A servomotor lies across a robot's lower arm and drives the elbow by belt. This part holds the motor in the arm's side opening and lets a fitter tension the belt.

Datum: motor axis, x forward, z up; the arm's flat seat is y = 0, outward positive.
- Arm: opening 64 mm wide in x; four M4 threads at x = ±36.5, z = ±20.
- Motor: 60 mm square, its flange at y = 0, behind your part. 50 mm pilot, 3 mm high; four 4.5 mm holes on a 70 mm circle at 45°. Its screws come from behind.
- The belt wheel starts at y = 6.2 and is 41 mm across.
- The belt runs up to the elbow at 77° from x. Adjustment: 5 mm, one belt pitch.
- Motor peak torque 4.4 N m, on a 19.9 mm belt radius.
- 3,000 a year.

There are 6.2 mm between seat and belt wheel, so the part is a flat plate, 4 mm thick, which leaves 2.2 mm of air. The motor's M4 screws get only those 4 mm of thread. That decides for steel.

Everything but the threads is an outline, so it is laser-cut, then tapped and zinc-plated. At 86 × 62 mm it spans the opening and covers all four arm threads. A 50.3 mm hole centres the motor on its pilot.

The four slots are 4.5 mm wide and give 5 mm of travel. They lie along the belt's own line, so sliding the plate tightens the belt without turning the motor.

Peak belt pull is 4.4 / 0.0199 = 220 N. Four M4 screws at about 4 kN hold 4 × 4 × 0.15 = 2.4 kN by friction, so the plate stays where it was set.

CAD program (OpenSCAD, mm):

```openscad
// Elbow motor plate, drawn flat about the motor axis: x forward, y down, z outward from the arm's seat. So the belt's 77 degrees from x are 103 here.

$fn = 96;

// The motor's flange
pilot = 50;
pcd = 70;
screw = 4;

plate_thick = 4;
belt_angle = -103;
plate_screws = [73, 40];
plate_outline = [86, 62];
corner_radius = 4;
belt_travel = 5;  // a plate slides by one pitch of its belt
pilot_play = 0.3;
slot_width = 4.5;

module bolt_circle(pcd, count, start = 0) {
    for (k = [0 : count - 1])
        rotate(start + 360 * k / count)
            translate([pcd / 2, 0])
                children();
}

module corners(size) {
    for (i = [-1, 1], j = [-1, 1])
        translate([i * size[0] / 2, j * size[1] / 2])
            children();
}

module slot(travel, width) {
    hull()
        for (side = [-1, 1])
            translate([side * travel / 2, 0])
                circle(d = width);
}

module plan() {
    difference() {
        offset(r = corner_radius)
            offset(delta = -corner_radius)
                square(plate_outline, center = true);
        circle(d = pilot + pilot_play);
        corners(plate_screws)
            rotate(-belt_angle)
                slot(belt_travel, slot_width);
        // motor threads, tapped through
        bolt_circle(pcd, 4, 45)
            circle(d = screw);
    }
}

linear_extrude(plate_thick)
    plan();
```
